In a robotic forearm, six cable sheaths push rearward on an upright plastic wall, with up to 53 N each. The wall is held only by two small screws in its foot. Design a piece that passes this push to the two servos behind it.

Measure from the wall's rear face, the centreline and the frame's top. The sheaths push at heights of 7.2, 11.6 and 16 mm, 15.7 mm to each side. Behind each, a threaded end with a 3 mm nut sticks out 4.4 mm from the wall. The servos' flat front faces stand 4.75 mm behind the wall and reach from 2.45 to 11.55 mm on each side, and up to 11.6 mm high. Their lugs fill the space below, up to 2 mm high. On the lugs are four screw heads, 3.8 mm across and 2 mm high, 2.25 behind the wall and 2.8 and 11.2 to each side. A guard overhangs at 12 mm. The screws must stay reachable once the guard is off. Dry room; five a year.

All six sheaths together push with 318 N, centred 11.6 mm above the frame. The block should bear as high as it can, so its body runs from 4.3 mm, just over the screw heads, to 11.8 mm, just under the guard.

It is 23 mm wide and meets about 9 x 7.3 mm of each servo, 132 mm² in all. The middle of that area is only 7.95 mm up, so the wall levers on its foot. If the screws there resist no tilting, the block carries up to 318 x 11.6 / 7.95 = 464 N: 464 / 132 = 3.5 MPa on average. ABS carries that easily, but the push crowds toward the top and outer edges, which is to be tested. It is printed solid and flat, so the push presses the layers together.

At 4.65 mm thick it has 0.1 mm of play. It drops in by hand, and the wall leans no further than that before it is supported. Two feet, 4 mm wide, stand on the lugs between the screw heads with 0.3 mm on each side. Nothing fastens it: wall, servos and guard hold it in, and it lifts out to free the screws.

CAD program (build123d, mm):

```python
"""Thrust block. Passes the sheaths' thrust from the front bulkhead to the first two servos. It stands between their lug screws, under a drum guard, and lifts out to free them.

x = 0 is its front face, against the wall; the frame's top is at z = 16.
"""

from build123d import *

SIDES = (1, -1)
LEAD_CHAMFER = 0.3  # round the underside of each foot
SERVO_L = 27
LUG_Z = 16
LUG_T = 2
PITCH, BULKHEAD_X, BULKHEAD_T = 42, 66, 5.5
BULKHEADS = [BULKHEAD_X + PITCH * k for k in range(3)]
BAYS = [x + (PITCH + BULKHEAD_T) / 2 for x in BULKHEADS]
SERVO_Y = 7
THRUST_W, THRUST_FOOT, THRUST_Z, THRUST_PLAY = 23, 4, (20.3, 27.8), 0.1


def block(x0, x1, y0, y1, z0, z1, mode=Mode.ADD):
    with Locations(((x0 + x1) / 2, (y0 + y1) / 2, (z0 + z1) / 2)):
        Box(abs(x1 - x0), abs(y1 - y0), abs(z1 - z0), mode=mode)


with BuildPart() as piece:
    gap = BAYS[0] - SERVO_L / 2 - BULKHEAD_X - BULKHEAD_T
    block(0, gap - THRUST_PLAY, -THRUST_W / 2, THRUST_W / 2, *THRUST_Z)
    for s in SIDES:
        block(0, gap - THRUST_PLAY, s * SERVO_Y - THRUST_FOOT / 2, s * SERVO_Y + THRUST_FOOT / 2, LUG_Z + LUG_T, THRUST_Z[0])
    chamfer(piece.edges().group_by(Axis.Z)[0], LEAD_CHAMFER)

result = piece.part
```
